A robot's torso is closed from two formed ABS shells, front and back, 3 mm thick, which meet edge to edge down each flank. Two such seams need something behind them that keeps the edges level and lets the back shell come off for service. The front shell can stay joined to your part for good.

Heights are from the floor. The shells' inner faces lean outward, from about 99 mm off the centre line at 978 to about 134 mm at 1,162, and they curve from front to back. A waist ring fills the inside up to 974. A 54 mm hole for the shoulder starts at 1,166.

Visitors may press on the seam with a flat hand, 100 N. We'd like one part for both flanks. 240 a year.

A butt seam in thin sheet needs a lap, so I put a strip inside: bonded to the front shell, screwed to the back one. It is 30 mm wide, 15 mm under each shell, and runs from 978 to 1,162 mm, 4 mm clear of the waist ring and of the shoulder's hole.

Its outer face has to follow a surface that curves both ways. Sintered PA12 gives that without a tool, and it holds tapping screws well.

The strip is 7 mm thick at its long edges and, as its back is flat, about 8 mm along the seam. A 2.9 × 9.5 screw passes 3 mm of shell and bites a little over 6 mm, so its point stays inside.

To serve both flanks, the strip is symmetrical about the seam. At each height its face takes the lower of the front and back shells' curves, and the glue fills what is left. The 2.3 mm pilot holes, at 1,000 and 1,080 mm, are repeated 8 mm to either side. Turned half round, the same strip fits the other flank, and the unused holes lie behind the front shell.

The model, in CadQuery:

```python
"""Flank strip."""

import math
import cadquery as cq

TORSO_WALL = 3
TORSO_DRAFT = 3
TORSO = [(940, 99, 89, 88, 2.5), (960, 100, 90, 89, 2.5), (1020, 108, 102, 99, 2.8), (1080, 122, 117, 101, 3.2), (1135, 134, 125, 101, 3.5), (1190, 139, 126, 100, 3.6),
         (1235, 136, 117, 97, 3.4), (1262, 126, 101, 87, 3), (1283, 103, 78, 70, 2.5), (1298, 68, 55, 53, 2.2), (1314, 43, 41, 41, 2), (1350, 36, 36, 36, 2)]  # z, half width, front, back, fullness
SEAM_STRIP, SEAM_SCREW_Y = (30, 7), 8  # width and thickness of the strips that lap the halves' seam
FLANK_STRIP, FLANK_SCREW_Z = (978, 1162), (1000, 1080)
BOND = 0.1
TAPPING_PILOT = 2.3


def eased(rows, count):
    """Rows at even steps, on curves that pass through the given ones without overshoot."""
    steps = [math.hypot(b[0] - a[0], max(abs(v - u) for u, v in zip(a[1:], b[1:]))) for a, b in zip(rows, rows[1:])]
    rates = [[(v - u) / h for u, v in zip(a, b)] for a, b, h in zip(rows, rows[1:], steps)]
    slopes = [rates[0], *([2 * p * q / (p + q) if p * q > 0 else 0 for p, q in zip(a, b)] for a, b in zip(rates, rates[1:])), rates[-1]]
    out = []
    for i in range(count):
        s, k = i * sum(steps) / (count - 1), 0
        while k < len(steps) - 1 and s > steps[k]:
            s, k = s - steps[k], k + 1
        t, h = s / steps[k], steps[k]
        out.append([(1 + 2 * t) * (1 - t) ** 2 * a + t * (1 - t) ** 2 * h * p + t * t * (3 - 2 * t) * b + t * t * (t - 1) * h * q
                    for a, b, p, q in zip(rows[k], rows[k + 1], slopes[k], slopes[k + 1])])
    return out


def oval(half, depth, fullness, turn):
    """A point on a superellipse: fullness 2 is an ellipse, 4 nearly square."""
    c, s = math.cos(turn), math.sin(turn)
    r = (abs(c) ** fullness + abs(s) ** fullness) ** (-1 / fullness)
    return half * r * c, depth * r * s


def grown(rings, by):
    """Rings of points, moved outward square to their surface; the first and the last stay flat."""
    out, n = [], len(rings[0])
    for i, ring in enumerate(rings):
        under, over = rings[max(i - 1, 0)], rings[min(i + 1, len(rings) - 1)]
        row = []
        for j, p in enumerate(ring):
            before, after = max(j - 1, 0), min(j + 1, n - 1)
            q = p + (ring[after] - ring[before]).cross(over[j] - under[j]).normalized() * by
            row.append(q if 0 < i < len(rings) - 1 else cq.Vector(q.x, q.y, p.z))
        out.append(row)
    return out


def section(curve, corners):
    """A closed wire: a spline through the curve's points, then straight lines by way of the corners."""
    path = [curve[-1], *corners, curve[0]]
    spline = cq.Edge.makeSpline(curve, parameters=list(range(len(curve))))
    return cq.Wire.assembleEdges([spline, *(cq.Edge.makeLine(a, b) for a, b in zip(path, path[1:]))])


def torso_skin(side, by=0.0):
    """The front (-1) or back (1) of the torso, grown by so much. It runs on past the parting, as its forming tool does."""
    rings, lean = [], math.tan(math.radians(TORSO_DRAFT))
    for z, half, front, back, n in eased(TORSO, 36):
        depth = front if side < 0 else back
        fine = [oval(1, depth, n, k * math.pi / 200) for k in range(201)]
        fine = [cq.Vector(u * (half - lean * v), v, z) for u, v in fine]
        run = [0]
        for a, b in zip(fine, fine[1:]):
            run.append(run[-1] + (b - a).Length)
        step = run[-1] / 22
        between = []
        for k in range(1, 22):
            s = k * step
            i = sum(r <= s for r in run) - 1
            between.append(fine[i] + (fine[i + 1] - fine[i]) * ((s - run[i]) / (run[i + 1] - run[i])))
        ring = [cq.Vector(half + lean * step, -step, z), fine[0], *between, fine[-1], cq.Vector(-half - lean * step, -step, z)]
        rings.append([cq.Vector(side * p.x, side * p.y, z) for p in ring])
    wires = []
    for ring in grown(rings, by):
        feet = [cq.Vector(p.x + math.copysign(2, p.x), -side * 30, p.z) for p in (ring[-1], ring[0])]
        wires.append(section(ring, feet))
    return cq.Solid.makeLoft(wires)


def torso_spot(body, y, z):
    """Where a level ray from the middle plane toward the left seam leaves the body, and the skin's normal there."""
    start, way = cq.Vector(0, y, z), cq.Vector(1, 0, 0)
    far = start + way * 300
    inside = cq.Edge.makeLine(start, far).intersect(body)
    point = max((v.Center() for v in inside.Vertices()), key=lambda p: p.x)
    return point, body.facesIntersectedByLine(far, way)[0].normalAt(point)


def seam_strip(stations, screws):
    """Bonded inside the front half, it laps under the back half, which is screwed to it. Drilled on both edges, it serves either side"""
    width, thick = SEAM_STRIP
    across, sections = [width * k / 6 for k in range(-3, 4)], []
    front, back = torso_skin(-1, -TORSO_WALL), torso_skin(1, -TORSO_WALL)
    inward = cq.Vector(-thick, 0, 0)
    for z in stations:
        reach = {y: torso_spot(front if y < 0 else back, y, z)[0].x for y in across}
        skin = [cq.Vector(min(reach[y], reach[-y]) - 2 * BOND, y, z) for y in across]
        sections.append(section(skin, [skin[-1] + inward, skin[0] + inward]))
    strip = cq.Workplane(obj=cq.Solid.makeLoft(sections))

    outside = torso_skin(1)
    for z in screws:
        point, normal = torso_spot(outside, SEAM_SCREW_Y, z)
        pilot = cq.Workplane(cq.Plane(point, normal=normal)).circle(TAPPING_PILOT / 2).extrude(20, both=True)
        strip = strip.cut(pilot).cut(pilot.mirror("XZ"))
    return strip


low, high = FLANK_STRIP

result = seam_strip([low + (high - low) * k / 8 for k in range(9)], FLANK_SCREW_Z)
```
